A welded feeder bowl needs a ring at its foot that centres it on the drive and takes the clamps. Measured up from the drive's three pads, which reach out to 153 mm radius, the drive's spigot is 299.8 mm across and 4.5 mm high, and three clamp lips press inward with 7.5 kN each at 153 mm radius, between 0.5 and 4.5 mm. The bowl's conical floor rests on the ring at 16.5 mm, the wall, of 153 mm inner radius, slips over it from 14.5 mm up, and a track's foot dips to 15.9 mm between 302° and 309°. It must turn freely when unclamped, sit without rocking after all welding, and pass 320 N·m; 300 a year.

Welding floor and wall to a thin ring pulls it out of round, so the seat has to be cut last. I roll the ring from 4 mm stainless sheet, which welds to the rest of the bowl, and butt weld it. It starts with 1 mm to spare inside and below.

On the finished bowl the lower edge is faced and the inside bored to 300 mm. That leaves 0.1 mm all round the spigot and 3 mm of metal under the clamp lips. The bore is 5.5 mm deep, 1 mm more than the spigot is high, so the ring stands on its pads and never on the step inside.

Above the bore the full 4 mm remains as a ledge for the floor. A dip 1 mm deep, from 302° to 309°, clears the track's foot.

CAD program (CadQuery, mm):

```python
"""Bowl skirt. Faced and bored after welding, to stand on the pads and fit over the 300 mm spigot of the top plate."""

import math
import cadquery as cq

WELD_GAP = 0.1
PLATE_R = 150
PLATE_TOP_Z = 225
BOWL_SEAT = 4.5  # the skirt reaches this far down over the plate
SHEET_T = 2
SKIRT_Z, SKIRT_T, SKIRT_TOP_Z = PLATE_TOP_Z - BOWL_SEAT, 3, 237
SKIRT_STOCK, SKIRT_BORE_H, SKIRT_DIP, SKIRT_DIP_SPAN = 1, 5.5, 1, 7
BOWL_IN = PLATE_R + SKIRT_T
BOWL_R = BOWL_IN + SHEET_T
LEDGE_W = 22
SPIRAL_SWEEP = 579
SPIRAL_R = 142
FLARE_FROM = 90
SPIRAL_FOOT = FLARE_FROM + SPIRAL_SWEEP - 360
FLOOR_NOTCH_R = BOWL_IN - LEDGE_W - WELD_GAP
FLOOR_NOTCH_TO = SPIRAL_FOOT + math.degrees(WELD_GAP / SPIRAL_R)


def sin(angle):
    return math.sin(math.radians(angle))


def cos(angle):
    return math.cos(math.radians(angle))


def polar(radius, angle):
    return (radius * cos(angle), radius * sin(angle))


def sector(inner, outer, start, end):
    """Part of a ring, counter-clockwise from start to end."""
    middle = (start + end) / 2
    return (
        cq.Workplane("XY")
        .moveTo(*polar(outer, start))
        .threePointArc(polar(outer, middle), polar(outer, end))
        .lineTo(*polar(inner, end))
        .threePointArc(polar(inner, middle), polar(inner, start))
        .close()
    )


def skirt_ring():
    """The skirt as rolled, with stock inside and below, and a dip for the foot of the spiral."""
    dip = (
        sector(FLOOR_NOTCH_R, BOWL_R, FLOOR_NOTCH_TO - SKIRT_DIP_SPAN, FLOOR_NOTCH_TO)
        .extrude(-SKIRT_DIP)
        .translate((0, 0, SKIRT_TOP_Z - SKIRT_Z))
    )
    return (
        cq.Workplane("XY", origin=(0, 0, -SKIRT_STOCK))
        .circle(BOWL_IN)
        .circle(PLATE_R - SKIRT_STOCK)
        .extrude(SKIRT_TOP_Z - SKIRT_Z + SKIRT_STOCK)
        .cut(dip)
    )


facing = cq.Workplane("XY").circle(BOWL_R).extrude(-2 * SKIRT_STOCK)
bore = cq.Workplane("XY").circle(PLATE_R).extrude(SKIRT_BORE_H)

result = skirt_ring().cut(facing).cut(bore)
```
